- Carries the pivot of an arm that clamps the work under the table of a wire saw. 30 a year.
- Datums: the table's top face and its front edge.
- The pivot is a pin of 10 x 40 mm, lying across the table, 20 mm in front of the edge and 59 mm above the top. It must sit fast in the bracket, while the arm turns on it by 55°.
- The arm is 16 mm thick. It hangs down past the table's edge, and its tail points to the rear.
- The table's top is free for 70 mm behind the edge. The clevis of an air cylinder moves above it, from 37 mm behind the pivot, and comes down to 23 mm over the top.
- Cylinder pull: 2800 mm² x 0.5 MPa = 1.4 kN, upward. If the arm stalls against the work, the pin takes this and 0.66 kN forward.
- Abrasive oil slurry.

The pivot hangs in front of the table, so the bracket has a foot on the table and two ears that lean forward over its edge. The ears hold the pin on both sides of the arm, which keeps it from tilting. Each is 11.8 mm thick. The slot between them is 16.4 mm wide and leaves the arm 0.2 mm on each side.

With the arm stalled, the pin carries √(1.4² + 0.66²) = 1.55 kN. Over both ears that is 1550 / (2 x 11.8 x 10) = 6.6 MPa in the holes.

The foot is 66 mm long, 40 mm wide and 12 mm thick, with four M8 screws. Their heads end 20 mm above the table, 3 mm under the clevis at its lowest.

The bracket is milled from one piece of stainless 304, which needs no coating in the slurry. The pin's hole is reamed through before the slot parts the ears, so both halves line up, and it is 0.03 mm tight on the pin.

CAD program (CadQuery, mm):

```python
"""Clamp bracket, drawn where it sits in the saw: x runs to the rear and z up.
The table's front edge lies at x = -495 and its top face at z = 1445."""

import cadquery as cq

PRESS = 0.03
TABLE_X = (-495, -220)
TABLE_Z = (1397, 1445)
CLAMP_PIVOT = cq.Vector(-515, 0, 1504)
CLAMP_T = 16
PIN_D = 10
EAR_HALF = 20
CLAMP_SLOT = CLAMP_T + 0.4
SCREW_HOLE = 9  # clearance for M8
SCREW_GRIP = 12

x, z, seat, heel = CLAMP_PIVOT.x, CLAMP_PIVOT.z, TABLE_Z[1], TABLE_X[0] + 66
deck = seat + SCREW_GRIP

ear = [
    (TABLE_X[0], seat),
    (heel, seat),
    (heel, deck),
    (x + 31, deck),
    (x + 11, z + 15),
    (x - 15, z + 15),
    (x - 15, z - 10),
    (TABLE_X[0], deck + 6),
]
bracket = (
    cq.Workplane("XZ")
    .polyline(ear)
    .close()
    .extrude(EAR_HALF, both=True)
    .edges("|Y")
    .filter(lambda e: e.Center().z > seat + 0.1 and e.Center().x < heel - 0.1)
    .fillet(9)
)

slot = cq.Workplane("XY", origin=(x, 0, deck)).box(
    100, CLAMP_SLOT, z + 20 - deck, centered=(True, True, False)
)
pin = (
    cq.Workplane("XZ", origin=CLAMP_PIVOT.toTuple())
    .circle((PIN_D - PRESS) / 2)
    .extrude(EAR_HALF, both=True)
)
screws = (
    cq.Workplane("XY", origin=(0, 0, seat))
    .pushPoints([(sx, sy) for sx in (-458, -440) for sy in (-10, 10)])
    .circle(SCREW_HOLE / 2)
    .extrude(SCREW_GRIP)
)

result = bracket.cut(slot).cut(pin).cut(screws)
```
